Two gearboxes of a small robot car must be held with their output shafts in line, under the circuit board that forms the car's frame. Measured from the axle line at the car's middle, the gearboxes' flat sides stand 13.4 mm to left and right. Each is held by two M2.5 screws, 20.6 mm ahead of the axle and 8.75 mm above and below it, which reach 6.2 mm past that side; the gearbox's holes for them are 2.9 mm wide. The board's underside is 12.2 mm above the axle. Two M2.5 screws come down through it on the centre line, 5 and 14 mm ahead, and reach 4.4 mm below it. Shaft ends 5.4 mm thick lie on the axle line and must stay free. Each wheel, 47.5 mm from the middle, carries 1.1 N and up to 0.08 N m of drive torque. The yearly need is 30,000.

The shafts are parallel if both gearboxes seat on parallel faces of one piece. A constant section cut to 26.8 mm gives those faces with two saw cuts, so I choose an extruded profile in 6061-T6. The side screws then bring the shafts in line, but not exactly: with 0.2 mm of play all round in the 2.9 mm holes, a gearbox can shift and turn until its shaft sits 0.5 mm high or low. That does no harm, as each wheel has its own shaft.

The section follows the screws. Two bosses 5 mm wide surround the side screws and leave at least 1.2 mm round the thread, and a 2.5 mm web joins them. On top, a flange 22.1 mm long and 4.5 mm thick takes the board screws over their full 4.4 mm. It ends 1 mm ahead of the axle line and its underside is 7.7 mm above it, clear of the shaft ends.

Each side's 0.08 N m is a pair of 80 / 17.5 = 4.6 N forces at its two screws. Both sides together load the flange with 160 N mm. Even if the front board screw held this alone, 9.1 mm from the flange's front edge, it would see 18 N.

The side holes are drilled 9.5 mm deep and tapped for 7.5, so the screws clamp before they run out of thread.

CAD program (build123d, mm):

```python
"""Motor bracket. Ties the two gearboxes together, shafts in line, and carries the board."""

from build123d import *

TYRE_R = 32.5
AXLE_Z = TYRE_R
BOX_HEIGHT = 22.4
BOX_HALF = 9.4
GEARBOX_X = 22.8
MOUNT_X = 20.6
MOUNT_PITCH = 17.5
MOUNT_AT = [(MOUNT_X, way * MOUNT_PITCH / 2) for way in (1, -1)]
BRACKET_BOSS, BRACKET_WEB, BRACKET_FLANGE, BRACKET_TAIL, BRACKET_CORNER = 5, 2.5, 4.5, -1, 0.6
BRACKET_HALF, BRACKET_FRONT = GEARBOX_X - BOX_HALF, -MOUNT_X - BRACKET_BOSS / 2
BRACKET_HOLES = [(0, -14), (0, -5)]
BOLT_D, BOLT_CORE, TAP_DEPTH, DRILL_DEPTH = 2.5, 2.05, 7.5, 9.5
BOX_GAP = 1
BOARD_Z = AXLE_Z + BOX_HEIGHT / 2 + BOX_GAP


def bracket_section():
    """Two screw bosses on a web, under the flange that the board lies on; the origin is on the axle."""
    top, foot = BOARD_Z - AXLE_Z, -BOX_HEIGHT / 2
    waist = (MOUNT_PITCH - BRACKET_BOSS) / 2
    with BuildSketch() as section:
        for width, low, high in ((BRACKET_WEB, foot, top), (BRACKET_BOSS, foot, -waist), (BRACKET_BOSS, waist, top)):
            with Locations((-MOUNT_X, (low + high) / 2)):
                Rectangle(width, high - low)
        with Locations((BRACKET_FRONT, top)):
            Rectangle(BRACKET_TAIL - BRACKET_FRONT, BRACKET_FLANGE, align=(Align.MIN, Align.MAX))
        fillet(section.vertices(), BRACKET_CORNER)
    return section.sketch


with BuildPart() as bracket:
    extrude(Plane.YZ * bracket_section(), BRACKET_HALF, both=True)
    for way in (1, -1):
        with Locations(*[Plane((way * BRACKET_HALF, -x, z), z_dir=(way, 0, 0)) for x, z in MOUNT_AT]):
            CounterBoreHole(BOLT_CORE / 2, BOLT_D / 2, TAP_DEPTH, DRILL_DEPTH)
    with Locations(*BRACKET_HOLES):
        Hole(BOLT_D / 2)

result = bracket.part
```
